Once per strap a camshaft makes one turn and, among other things, lowers a hot blade between two strap layers. This cam moves the blade's lever.

- Shaft: hexagon, 22.225 mm across flats; cams sit side by side at 25.4 mm pitch. Seen from the end away from its motor, it turns clockwise.
- Follower: a hardened, fixed lobe of 10 mm radius on a lever 9.5 mm thick. It slides on the cam from above. With the lever down, the lobe's centre is 46 mm over the shaft's axis.
- Motion at the lobe: up 8 mm from 228 through 360 to 66 degrees of shaft angle; down from 108 to 190; smooth between.
- Load: about 40 N from spring and weight; 2.1 s a turn.
- Cement dust gets in; two shifts a day.
- 40 a year.

With the lobe's centre at 46 and its radius 10, the low part of the cam must be a circle of radius 36, and the high part one of 44. Both rests are true arcs about the shaft, so the blade stands still there.

Each flank joins them with two arcs that meet without a kink. The tighter one lifts 8 in 38 degrees. Its hollow has a radius of about 66, far more than the lobe's 10, so the lobe touches at one line and can't bridge it.

Force is small; wear decides the material. A sliding lobe in cement dust wants a hard skin, so the cam is 16MnCr5, milled, broached, case-hardened and then ground. The core stays tough round the hexagon.

It is 9.5 wide, to match the lever, and leaves 15.9 to the next cam for a spacer. The hexagon hole is 0.06 over the shaft's size, so that the cam slides on by hand.

It also slides on in six places and either way round, and only one of these twelve is right. Most of the others bring the blade down far out of time, and without a mark nothing on the cam shows which is which. So it has a drilled dimple, 3 across and 1 deep, in the face away from the motor, 25 from the axis on the side that is up at 0 degrees. The spacer, 31.75 across, leaves it in sight. It is drilled before the cam is hardened, and is deep enough to outlast the grinding. The designers of the other five cams on the shaft are asked for the same dimple in the same place. All six must then face away from the motor and stand in one line.

CAD program (OpenSCAD, mm):

```openscad
// Heater cam, as it stands at 0 degrees, seen from the shaft's end away from the motor; the lobe is at +y.

$fn = 360;

CAM_BASE = 36;
CAM_T = 9.5;
CAM_HEX = 22.225;
// timing mark: up at 0 degrees, in the face away from the motor
MARK_D = 3;
MARK_DEPTH = 1;
MARK_Y = 25;
LEVER_LIFT = 8;
timing = [[0, LEVER_LIFT], [66, LEVER_LIFT], [108, 0], [190, 0], [228, LEVER_LIFT]];  // [angle, lift]
follower = 90;
eps = 0.01;

function along(angle) = [cos(angle), sin(angle)];

// Points of the arc that leaves a along the unit vector t and ends at b, both ends included
function tangent_arc(a, b, t) =
    let (
        chord = b - a,
        half = atan2(cross(t, chord), t * chord),
        start = atan2(t[1], t[0]),
        n = max(2, ceil(abs(half) * $fn / 180))
    )
    [for (i = [0:n]) a + norm(chord) * sin(half * i / n) / sin(half) * along(start + half * i / n)];

// Two arcs that meet smoothly between a and b, with the tangents ta and tb at the ends
function ramp(a, b, ta, tb) =
    let (
        chord = b - a,
        both = ta + tb,
        bend = 2 * (1 - ta * tb),
        reach = (sqrt(pow(chord * both, 2) + bend * (chord * chord)) - chord * both) / bend,
        middle = (a + b + (ta - tb) * reach) / 2,
        first = tangent_arc(a, middle, ta),
        last = tangent_arc(b, middle, -tb)
    )
    concat(
        [for (i = [0:len(first) - 2]) first[i]],
        [for (i = [len(last) - 1:-1:0]) last[i]]
    );

// [point, tangent] at each change of the lift
spots = [
    for (i = [1:len(timing) - 1])
        let (angle = follower + timing[i][0], lift = timing[i][1])
        [(CAM_BASE + lift) * along(angle), along(angle + 90)]
];

module cam_profile() {
    polygon([
        for (i = [0:len(spots) - 1])
            let (
                a = spots[i][0],
                ta = spots[i][1],
                next = spots[(i + 1) % len(spots)],
                b = next[0],
                tb = next[1],
                points = abs(norm(a) - norm(b)) < 1e-6 ? tangent_arc(a, b, ta) : ramp(a, b, ta, tb)
            )
            for (j = [0:len(points) - 2]) points[j]
    ]);
}

difference() {
    linear_extrude(height = CAM_T, center = true)
        difference() {
            cam_profile();
            circle(r = (CAM_HEX + 0.06) / 2 / cos(30), $fn = 6);
        }
    translate([0, MARK_Y, CAM_T / 2 - MARK_DEPTH])
        cylinder(h = MARK_DEPTH + eps, r1 = 0, r2 = MARK_D / 2 * (MARK_DEPTH + eps) / MARK_DEPTH, $fn = 96);
}
```
